Design the driven wheel of a pool cleaner. Heights run outward from its inner face. A soft tyre, 208 mm over the tread and 42 wide, sits at a radius of 97, with an opening of 93 at its outer lip and nine pockets, 8 wide and 1.6 deep, from height 2.6 at the inner edge. Two bearings, 28 mm outside and 7 wide, lie at heights 1 to 8 and 24 to 31. A ring gear, 189 mm outside, bolts on with its back at height 13: three holes for 3.5 mm screws at a radius of 58, and, in a collar that rises from its back to height 19, six notches, 3.1 wide and 6 deep, near a radius of 93, the first 30 degrees from a hole. It brings up to 10 N m. A snap cap, 34 mm across, with a 28.2 mm skirt and a 0.35 mm bead round it at height 32.5 to 33, closes the hub at height 38. Chlorine, salt and sun; two per machine, 80,000 a year.

Ten newton metres is little for a wheel this size. The work lies in holding tyre, gear and bearings true in one moulding. ASA stands the sun, and 2.8 mm walls suit it. The wheel is moulded face up and parted at the rim's edge.

The face is a dish with a raised three-spoke relief, backed by three 2 mm ribs from hub to rim. Each mould half forms one bearing seat, straight for 2.9 mm at 27.92 mm across, a light press. A shoulder between the seats sets the bearings' spacing.

The groove for the cap's bead undercuts the upper mould half by 0.25 mm. Springing it off the core stretches the hub by 0.25/14.1, or 1.8%, and a stiff plastic such as ASA bears about 2%. A groove as deep as the cap's 0.35 mm bead would take 2.5%. The lower half draws first, so that the hub is free to give, and ejectors in the upper half, where cap and tyre lip hide their marks, then push the wheel off. The cap's designer is asked to bring the bead down to 0.25 mm too, or it would stay squeezed by 0.1 mm in the groove.

Six keys, 3 mm wide, inside the rim take the gear's torque. At a radius of 93 mm, 10 N m is 108 N, or 18 N a key, so the three screws on their posts only keep the gear in.

Nine barbed keys on the rim's inner edge snap into the tyre's pockets. Their ramps let it slide on, and their square backs and sides lock and drive it.

The model, in build123d:

```python
"""Front wheel."""

from math import acos, cos, degrees, radians, sin, tan
from build123d import *

WALL = 2.8
DRAFT, SLIGHT, LAND = 1, 0.6, 2.9  # degrees on walls and in bores, and the length of a seat that has none
PILOT = 0.8
SMALL_SCREW = 3.5
FRONT_R = 104
WHEEL_X, TYRE_W, TYRE_T, TYRE_LIP = 169, 42, 7, 11
RIM_Z, TYRE_KEYS, TYRE_KEY = 2.6, 9, (8, 1.6)  # barbed keys on the rim's inner edge snap into blind pockets in the tyre
HUB_D = 34
BEARING_D = 28
BEARING_W = 7
BEARING_X = (170, 193)  # one within the ring gear's teeth, one outboard of them
CAP_SEAT = BEARING_D / 2 + 0.1
CAP_BEAD = 0.25  # depth of the groove for the cap's bead; the hub must spring off the mould's core over it
CAP_X = 207
DISH = 35
SPOKES = 39
RING_X = 171
WET_FACE = 8
RING_SCREW_R = 58
RING_KEYS = 6
RING_KEY_W = 3


def polar(centre, r, angle):
    return centre[0] + r * cos(radians(angle)), centre[1] + r * sin(radians(angle))


def lean(rise, angle=DRAFT):
    return rise * tan(radians(angle))


X, Y, Z = Vector(1, 0, 0), Vector(0, 1, 0), Vector(0, 0, 1)


def front(y):
    return Plane((0, y, 0), x_dir=X, z_dir=-Y)


def plan(z):
    return Plane.XY.offset(z)


def outline(plane, corners):
    """The closed wire through the corners, rounded where they have a radius."""
    marks = []
    for a, b, c in zip([corners[-1], *corners], corners, [*corners[1:], corners[0]]):
        p = Vector(*b[:2])
        if len(b) < 3:
            marks.append([p])
            continue
        back, on = (Vector(*a[:2]) - p).normalized(), (Vector(*c[:2]) - p).normalized()
        half = acos(back.dot(on)) / 2
        reach = b[2] / tan(half)
        marks.append([p + back * reach, p + (back + on).normalized() * (b[2] / sin(half) - b[2]), p + on * reach])
    marks = [[plane.from_local_coords(p) for p in m] for m in marks]
    edges = []
    for m, following in zip(marks, [*marks[1:], marks[0]]):
        edges += [Edge.make_three_point_arc(*m)] if len(m) > 1 else []
        edges += [Edge.make_line(m[-1], following[0])] if (m[-1] - following[0]).length > 1e-6 else []
    return Wire(edges)


def sketch(plane, corners):
    return Face(outline(plane, corners))


def shifted(line, by, closed=False):
    """The outline moved to its left."""
    moved = []
    for k, b in enumerate(line):
        legs = [(line[k - 1], b)] * (k > 0 or closed) + [(b, line[(k + 1) % len(line)])] * (k < len(line) - 1 or closed)
        left = [Vector(p[1] - q[1], q[0] - p[0]).normalized() for p, q in legs]
        step = (left[0] + left[-1]) * (by / (1 + left[0].dot(left[-1])))
        turn = 1 if left[0].cross(left[-1]).Z > 0 else -1
        moved.append((b[0] + step.X, b[1] + step.Y, *(max(r - turn * by, 0.3) for r in b[2:])))
    return moved


def inset(corners, by):
    area = sum(a[0] * b[1] - a[1] * b[0] for a, b in zip(corners, [*corners[1:], corners[0]]))
    return shifted(corners, by if area > 0 else -by, closed=True)


def oblong(u0, u1, v0, v1, *radius):
    return [(u0, v0, *radius), (u1, v0, *radius), (u1, v1, *radius), (u0, v1, *radius)]


def slab(plane, corners, depth, draft=0):
    """An extrusion that narrows by the draft as it leaves the plane."""
    if not draft:
        return Solid.extrude(sketch(plane, corners), plane.z_dir * depth)
    return Solid.make_loft([outline(plane, corners), outline(plane.offset(depth), inset(corners, lean(abs(depth), draft)))], ruled=True)


def post(at, way, length, d, draft=0):
    """A round boss or hole that narrows by the draft as it leaves its root."""
    plane = Plane(at, z_dir=way)
    return Solid.make_cone(d / 2, d / 2 - lean(length, draft), length, plane) if draft else Solid.make_cylinder(d / 2, length, plane)


def pilot(at, way, depth, screw):
    """A cored hole with a lead-in for a thread-forming screw."""
    r = PILOT * screw / 2 + lean(screw, SLIGHT)
    return turned([(0, -0.5), (r + 0.4, -0.5), (r + 0.4, 0), (r, 0.5), (r - lean(depth, SLIGHT), depth), (0, depth)]).moved(Location(Plane(at, z_dir=way)))


def turned(profile):
    """A profile (r, z) revolved about z."""
    return Solid.revolve(sketch(Plane.XZ, profile), 360, Axis.Z)


def round_about(shapes, count, start=0):
    return [shape.rotate(Axis.Z, start + 360 * k / count) for k in range(count) for shape in shapes]


def star(z, r, sunk):
    """The three-spoke relief of a wheel of radius r."""
    tip, waist, spread = 0.72 * r - sunk, 0.3 * r - sunk, 21 - degrees(sunk / (0.72 * r))
    edges = []
    for k in range(3):
        at = lambda radius, angle: Vector(*polar((0, 0), radius, 120 * k + angle), z)
        neck = 0.47 * r, 29 - degrees(sunk / (0.47 * r))
        edges += [Edge.make_three_point_arc(at(tip, -spread), at(tip, 0), at(tip, spread)),
                  Edge.make_spline([at(tip, spread), at(*neck), at(waist, 60), at(neck[0], 120 - neck[1]), at(tip, 120 - spread)], parameters=[0, 1.2, 2.2, 3.2, 4.4])]
    return Wire(edges)


def wheel_face(r):
    """The outer face of a wheel, from its axis to its rim."""
    lip = r - TYRE_LIP
    return [(0, DISH), (0.25 * r, DISH, 200), (lip - 13, DISH - 1, 4), (lip - 6, TYRE_W, 4), (lip - 0.2, TYRE_W, 1.5), (lip, TYRE_W - 3)]


def wheel_room(r, depth):
    """All behind the wheel's face, sunk by depth."""
    lip, seat = r - TYRE_LIP, r - TYRE_T
    dish = turned([(0, -1), (0, DISH - depth), (0.25 * r, DISH - depth, 200), (lip - 13 + 0.45 * depth, DISH - 1 - depth, 6), (lip - 6 + 0.45 * depth, TYRE_W - depth, 1.5), (lip - depth, TYRE_W - depth),
                   (lip - depth + 0.2, TYRE_W - 3 - depth), (seat - 0.9 * depth, TYRE_W - 3 - depth), (seat - 0.9 * depth + lean(TYRE_W - 2, 0.7), -1)])
    return dish + Solid.make_loft([star(SPOKES - 7 - depth, r, 0.5 * depth - 3.5), star(SPOKES - depth, r, 0.5 * depth + 1.5)], ruled=True)


def tyre_key(r, play):
    """A key on a wheel's rim, along +x: the tyre rides up its ramp, and is locked by its square back and its sides."""
    seat, (width, high) = r - TYRE_T + lean(TYRE_W - 3.7 - RIM_Z, 0.7), TYRE_KEY
    section = [(seat - 1, RIM_Z), (seat + high + play, RIM_Z), (seat + high + play, RIM_Z + 1), (seat - 1, RIM_Z + 4.8 + play)]
    return slab(front(width / 2 + play), section, width + 2 * play)


def ring_key(z, length, outside, play):
    """A key inside the front wheel's rim, along +x, from its tip at z."""
    return slab(plan(z), oblong(FRONT_R - TYRE_T - 6, outside, -RING_KEY_W / 2 - play, RING_KEY_W / 2 + play), length, -SLIGHT)


r = FRONT_R
driven = True

seat, inner, outer = r - TYRE_T, *(x - WHEEL_X for x in BEARING_X)
bore, top = BEARING_D / 2, CAP_X - WHEEL_X
with BuildPart() as wheel:
    revolve(sketch(Plane.XZ, [*wheel_face(r), (seat - 0.7, TYRE_W - 3), (seat, TYRE_W - 3.7), (seat + lean(TYRE_W - 3.7 - RIM_Z, 0.7), RIM_Z), (0, RIM_Z)]), Axis.Z)
    add(Solid.make_loft([star(SPOKES - 7, r, -3.5), star(SPOKES, r, 1.5)], ruled=True))
    add(wheel_room(r, WALL), mode=Mode.SUBTRACT)
    add(round_about([slab(plan(SPOKES + 0.2), [(0.3 * r, -2.5, 1.5), (0.66 * r, -5, 2), (0.66 * r, 5, 2), (0.3 * r, 2.5, 1.5)], -1.2, 35)], 3), mode=Mode.SUBTRACT)
    # hub with two bearing seats, ribs, the keys of tyre and ring gear, and the ring gear's posts
    add(post((0, 0, top), -Z, top - inner + 1, HUB_D + 0.4, SLIGHT))
    ribs = round_about([slab(plan(TYRE_W), oblong(bore + 1, seat - 1.5, -1, 1), 21 - TYRE_W, 0.7)], 3, 60)
    add([*(rib & wheel_room(r, WALL / 2) for rib in ribs), *round_about([tyre_key(r, 0)], TYRE_KEYS)])
    if driven:
        foot = RING_X - WHEEL_X + WET_FACE + 3
        add(round_about([ring_key(foot + 0.2, TYRE_W - WALL - 2 - foot, seat - 1.5, 0)], RING_KEYS, 30))
        add(round_about([post((RING_SCREW_R, 0, SPOKES - 2), -Z, SPOKES - 2 - foot, 7.6, 0.6)], 3))
        add(round_about([pilot((RING_SCREW_R, 0, foot), Z, SPOKES - 3.4 - foot, SMALL_SCREW)], 3), mode=Mode.SUBTRACT)
    grip, shoulder = bore - 0.04, inner + BEARING_W
    revolve(sketch(Plane.XZ, [(0, inner - 2), (bore + 0.6, inner - 2), (bore + 0.6, inner - 1), (grip + lean(BEARING_W - LAND, SLIGHT), inner), (grip, shoulder - LAND),
                              (grip, shoulder), (bore - 1, shoulder), (bore - 1.2, outer), (grip, outer), (grip, outer + LAND), (CAP_SEAT, top - 7),
                              (CAP_SEAT + CAP_BEAD, top - 6), (CAP_SEAT + CAP_BEAD, top - 4.9), (CAP_SEAT, top - 4.6), (CAP_SEAT + 0.04, top - 0.6),
                              (bore + 0.7, top), (HUB_D / 2 + 0.4, top), (HUB_D / 2 + 0.8, top + 2), (0, top + 2)]), Axis.Z, mode=Mode.SUBTRACT)

result = wheel.part
```
